A steel tube of 239.7 mm outside diameter slides 1,130 mm inside another of 250.3 mm bore, at 6.6 mm/s, to set the width of a cable-drum machine. Four equal bearing pieces, centred 45° either side of top and bottom, guide the inner tube's end and travel with it, with 0.3 mm of radial play left in the bore. Bending of the beam presses this end up or down with as much as 54 kN while a drum hangs, when nothing slides; the bore is greased, the inner tube's wall is 12 mm thick, and 120 pieces are needed a year.

The gap between the tubes is 5.3 mm, so a 5 mm pad leaves the 0.3 mm of play. Phosphor bronze runs well on a greased steel bore at this slow speed. The pad is cut flat by laser and rolled to the inner tube's radius, so it lies on the tube over its whole back.

An upward or downward force falls on two pads at 45°, so each takes 54 / (2 × cos 45°) = 38 kN. The pad is 90 mm long and spans 82°, a width of 164 mm across the chord. That gives 38,000 / (164 × 90) = 2.6 MPa, low for bronze. Four pads of 82° leave 8° gaps, through which grease can pass.

Two countersunk M6 screws, 20° either side of the middle, hold each pad to the tube's wall. Their heads end 0.5 mm below the running face, so they cannot score the bore.

The model, in CadQuery:

```python
"""Piston pad."""

import math

import cadquery as cq

CLEAR = {4: 4.5, 5: 5.5, 6: 6.6, 8: 9, 10: 11, 12: 13.5, 16: 17.5, 20: 22}
INNER_D = 240
TUBE_GRIND = 0.15
INNER_R = INNER_D / 2 - TUBE_GRIND
PAD_L = 90
PAD_T = 5
PAD_ARC = 82
PAD_FIXINGS = (-20, 20)


def polar(r, angle):
    return r * math.cos(math.radians(angle)), r * math.sin(math.radians(angle))


def countersunk(body, d, points, depth, face):
    """For ISO 10642 heads, which end 0.5 under the face."""
    return (
        body.copyWorkplane(cq.Workplane(face))
        .pushPoints(points)
        .cskHole(CLEAR[d], 2 * (1.12 * d + 0.5), 90, depth)
    )


def pad_section(r):
    """A rolled pad of inside radius r about the origin, even about +x."""
    return (
        cq.Workplane("XY")
        .moveTo(*polar(r + PAD_T, -PAD_ARC / 2))
        .threePointArc((r + PAD_T, 0), polar(r + PAD_T, PAD_ARC / 2))
        .lineTo(*polar(r, PAD_ARC / 2))
        .threePointArc((r, 0), polar(r, -PAD_ARC / 2))
        .close()
    )


p = pad_section(INNER_R).extrude(PAD_L)
for angle in PAD_FIXINGS:
    face = cq.Plane(
        origin=(*polar(INNER_R + PAD_T, angle), 0),
        xDir=(*polar(1, angle + 90), 0),
        normal=(*polar(1, angle), 0),
    )
    p = countersunk(p, 6, [(0, PAD_L / 2)], PAD_T + 1, face)

result = p
```
